Two air bellows, joined by an elbow, curl the thumb in a rehabilitation glove, and something must keep them down on the strip beneath them. They measure 19 mm over the crests, with their axis 10.1 mm above the strip. The strip is 15 mm wide. At rest, from the rear edge of the covering, it runs 9.2 mm straight, bends 44° on a 36 mm radius, and runs 23.2 mm to the end of the last neck. A flat toe, 15 mm wide and 1.5 mm thick, reaches 14 mm further and is to be stitched through. A hood overlaps the first 7 mm. The thumb curls 56° beyond rest, while the bellows push with up to 21 N along their axis. Make 2,000 a year, for skin contact and sweat.

The covering must hold the folds sideways yet let its outer side grow: 21 mm above the strip, 56° adds about 20 mm to whatever the strip itself gives. I use a 0.5 mm warp knit that stretches lengthwise but not round, heat-set over a pad into a tunnel 20.2 mm wide and 21 mm high. That leaves 0.1 mm at each side of the crests.

Eleven slits across the crown let it open. They are about 9.5 to 12.5 mm wide, with 2.5 mm webs between, and the sides stay whole to hold the bellows. The first lies 9 mm ahead of the hood's lap, clear of its stitches.

Two 5 mm hems turn in underneath, 5.2 mm apart, so the strip backs both, to within 0.1 mm of their outer edges, and can be sewn to them. Ahead of the last neck the tunnel flattens into a lip 3 mm high, which takes the toe and one tack. A heated steel rule cuts slits and edges in one stroke and seals the knit.

The model, in build123d:

```python
"""Thumb sleeve."""

import math
from collections import namedtuple
from itertools import accumulate
from build123d import *

CREST_D = 19
FOLD_PITCH = 3.8
CREST_RADIUS, FLOOR_RADIUS = 0.85, 0.25  # a fold shuts to 1.7
NECK_LENGTH = 4.1
Span = namedtuple("Span", "name folds pitch crest_radius floor_radius", defaults=(FOLD_PITCH, CREST_RADIUS, FLOOR_RADIUS))
MID = Span("Mid", 8)
COUPLER_RADIUS = 8  # of its axis
Elbow = namedtuple("Elbow", "name angle radius")  # a coupler's angle, and the radius of the strip under it
ELBOW = Elbow("Coupler", 44, 36)
SLEEVE_WALL, SLEEVE_PLAY, CROWN = 0.5, 0.1, 21
AXIS_HEIGHT = CREST_D / 2 + SLEEVE_PLAY + SLEEVE_WALL  # above the strip; also the sleeve's half width
HEM, HEM_RADIUS = 5, 2.5  # seam allowance, turned in: sleeve, strip and pocket are sewn inside out, before the bellows go in
HEM_GAP = 2 * (AXIS_HEIGHT - HEM_RADIUS - HEM)
Section = namedtuple("Section", "half_width height radius lip")  # of a tunnel of knit: radius at the hem, height of the nose's flat lip
SLEEVE = Section(AXIS_HEIGHT, CROWN, HEM_RADIUS, 3)
NOSE_ROWS = ((-2, 1), (2.5, 0.86), (6.5, 0.48), (9.5, 0))  # from the last neck's end, and the share of the full section that is left there
NOSE_LENGTH, LIP_INSET, LIP_CAMBER, LIP_RADIUS = 14.7, 1, 0.9, 0.8
SLIT_END, SLIT_EYE, SLIT_DEPTH = 0.4, 0.6, 0.45  # a slit's width at its ends; the depth of its open eye under the crown, and of its ends for each mm that it gapes
HOOD_LENGTH = 21
LAP = 7  # of hood on sleeve and of strip on root strip, with two rows of stitches, 8 or more behind the first slit
Fit = namedtuple("Fit", "name section depth")
THUMB_FIT = Fit("Thumb", Section(10.5, 19, 3, 1.9), 34)
Casing = namedtuple("Casing", "name spans elbow fit slits margins gapes")
THUMB_CASING = Casing("Thumb", (MID, MID), ELBOW, THUMB_FIT, 11, (31, 5), (1.3, 3.4, 2.8))


def point(frame, x=0, y=0, z=0):
    return (frame * Pos(x, y, z)).position


def way(frame, x=0, y=0, z=0):
    return point(frame, x, y, z) - frame.position


def rounded(corners):
    """A face in XY from corners (x, y, radius)."""
    ends = []
    for before, (x, y, radius), after in zip(corners[-1:] + corners[:-1], corners, corners[1:] + corners[:1]):
        corner = Vector(x, y)
        back, on = ((Vector(*p[:2]) - corner).normalized() for p in (before, after))
        half = math.radians(back.get_angle(on)) / 2
        reach = radius / math.tan(half)
        apex = corner + (back + on).normalized() * (radius / math.sin(half) - radius) if radius else corner
        ends.append((corner + back * reach, apex, corner + on * reach))
    edges = []
    for (a, b, c), following in zip(ends, ends[1:] + ends[:1]):
        if (c - a).length > 1e-6:
            edges.append(Edge.make_three_point_arc(a, b, c))
        edges.append(Edge.make_line(c, following[0]))
    return Face(Wire(edges))


Cloth = namedtuple("Cloth", "outline runs thickness holes", defaults=((),))


def bend_length(angle, radius, thickness):
    return math.radians(abs(angle)) * (radius + thickness / 2)


def bend_centre(angle, radius, thickness):
    return -radius if angle > 0 else radius + thickness


def run_starts(runs, thickness):
    """Where each straight begins: in the flat, and as a frame on the rolled piece."""
    starts = [(0, Location())]
    for straight, angle, radius in runs[:-1]:
        s, frame = starts[-1]
        centre = bend_centre(angle, radius, thickness)
        starts.append((s + straight + bend_length(angle, radius, thickness), frame * Pos(straight, 0, centre) * Rot(0, angle, 0) * Pos(0, 0, -centre)))
    return starts


def on_cloth(cloth, s, y):
    """Where a point of the flat comes to lie."""
    start, frame, (straight, angle, radius) = [(*at, run) for at, run in zip(run_starts(cloth.runs, cloth.thickness), cloth.runs) if at[0] <= s][-1]
    past, centre = max(s - start - straight, 0), bend_centre(angle, radius, cloth.thickness)
    return frame * Pos(s - start - past, y, centre) * Rot(0, past and angle * past / bend_length(angle, radius, cloth.thickness), 0) * Pos(0, 0, -centre)


def span_length(span):
    return span.folds * span.pitch + 2 * NECK_LENGTH


def casing_runs(casing, beyond=0, under=0):
    """The strip's way from its rear end to so far beyond the last neck, so far under its top."""
    _, angle, radius = casing.elbow
    blend = (radius + AXIS_HEIGHT - COUPLER_RADIUS) * math.tan(math.radians(angle / 2))
    first, *middle, last = map(span_length, casing.spans)
    straights = (first - blend - HOOD_LENGTH + LAP, *(length - 2 * blend for length in middle))
    return (*((straight, angle, radius - under) for straight in straights), (last - blend + beyond, 0, 0))


def channel(section, wall, share=1):
    """A tunnel's section, or with wall the room in it; with less than its full share, it flattens toward the lip."""
    full = (section.half_width, section.height - section.half_width, section.height, section.radius)
    lip = (section.half_width - LIP_INSET, section.lip - LIP_CAMBER, section.lip, LIP_RADIUS)
    half_width, waist, height, radius = (b + share * (a - b) for a, b in zip(full, lip))
    flat, half = half_width - radius, half_width - wall
    with BuildSketch() as outline:
        with BuildLine():
            add(Edge.make_ellipse(half, min(half, height - wall - waist), Plane.XY.shift_origin((0, waist, 0)), 0, 180))
            Line((-half, waist), (-half, radius))
            RadiusArc((-half, radius), (-flat, wall), wall - radius)
            Line((-flat, wall), (flat, wall))
            RadiusArc((flat, wall), (half, radius), wall - radius)
            Line((half, radius), (half, waist))
        make_face()
    return outline.face().moved(Location(Plane.YZ))


def along(runs, face):
    """A section in YZ, carried over the runs."""
    with BuildPart() as body:
        for (_, frame), (straight, angle, radius) in zip(run_starts(runs, 0), runs):
            if straight:
                extrude(face.moved(frame), straight, dir=way(frame, 1))
            if angle:
                revolve(face.moved(frame * Pos(straight, 0, 0)), Axis(point(frame, straight, 0, bend_centre(angle, radius, 0)), way(frame, y=angle)), abs(angle))
    return body.part


def lengthened(runs, more):
    return (*runs[:-1], (runs[-1][0] + more, 0, 0))


def run_end(runs):
    return run_starts(runs, 0)[-1][1] * Pos(runs[-1][0], 0, 0)


def tunnel_body(runs, section, wall):
    """The outside of a sleeve or pocket, or with wall the room in it."""
    rows = [channel(section, wall, share).moved(run_end(runs) * Pos(x - wall * math.sqrt(1 - share) / 2, 0, 0)) for x, share in NOSE_ROWS]
    trunk = along(lengthened(runs, NOSE_ROWS[0][0]), channel(section, wall))
    with BuildPart() as body:
        add(trunk)
        loft(rows)
        extrude(rows[-1], NOSE_LENGTH - NOSE_ROWS[-1][0] - wall / 2, dir=way(run_end(runs), 1))
    return body.part


def hem_gap(runs, side=((HEM_GAP / 2, -SLEEVE_WALL, 0), (HEM_GAP / 2, 2 * SLEEVE_WALL, 0))):
    """The room between the hems, from the corners of one side."""
    return along(runs, rounded([*side, *((-y, z, radius) for y, z, radius in side[::-1])]).moved(Location(Plane.YZ)))


def tunnel(runs, section):
    outside, room = (tunnel_body(runs, section, wall) for wall in (0, SLEEVE_WALL))
    with BuildPart() as piece:
        add(outside)
        add(room, mode=Mode.SUBTRACT)
        add(hem_gap(lengthened(runs, NOSE_LENGTH - SLEEVE_WALL)), mode=Mode.SUBTRACT)
    return piece.part


def slits(casing):
    """Each slit's outline as seen from the side, with even webs between them."""
    crown, (first, middle, last), count = Cloth((), casing_runs(casing), 2 * CROWN), casing.gapes, casing.slits
    shares = [2 * k / (count - 1) - 1 for k in range(count)]
    gapes = [middle + ((last if u > 0 else first) - middle) * u * u for u in shares]
    start = casing.margins[0] - HOOD_LENGTH + LAP
    end = run_starts(crown.runs, crown.thickness)[-1][0] + crown.runs[-1][0] - casing.margins[1]
    opened = [0, *accumulate((a + b) / 2 for a, b in zip(gapes, gapes[1:]))]
    web, outlines = (end - start - opened[-1]) / (count - 1), []
    for k, gape in enumerate(gapes):
        at = on_cloth(crown, start + k * web + opened[k], 0) * Pos(0, 0, CROWN)
        side = [(gape / 2, 2 * SLEEVE_WALL), (gape / 2, -SLIT_EYE), (gape / 4, -SLIT_EYE - SLIT_DEPTH * gape / 3), (SLIT_END / 2, -SLIT_EYE - SLIT_DEPTH * gape)]
        outlines.append([point(at, -x, 0, z) for x, z in side] + [point(at, x, 0, z) for x, z in side[::-1]])
    return outlines


casing = THUMB_CASING

body = tunnel(casing_runs(casing), SLEEVE)
with BuildPart() as piece:
    add(body)
    with BuildSketch(Plane.XZ):
        for outline in slits(casing):
            Polygon(*[(p.X, p.Z) for p in outline], align=None)
    extrude(amount=AXIS_HEIGHT, both=True, mode=Mode.SUBTRACT)

result = piece.part
```
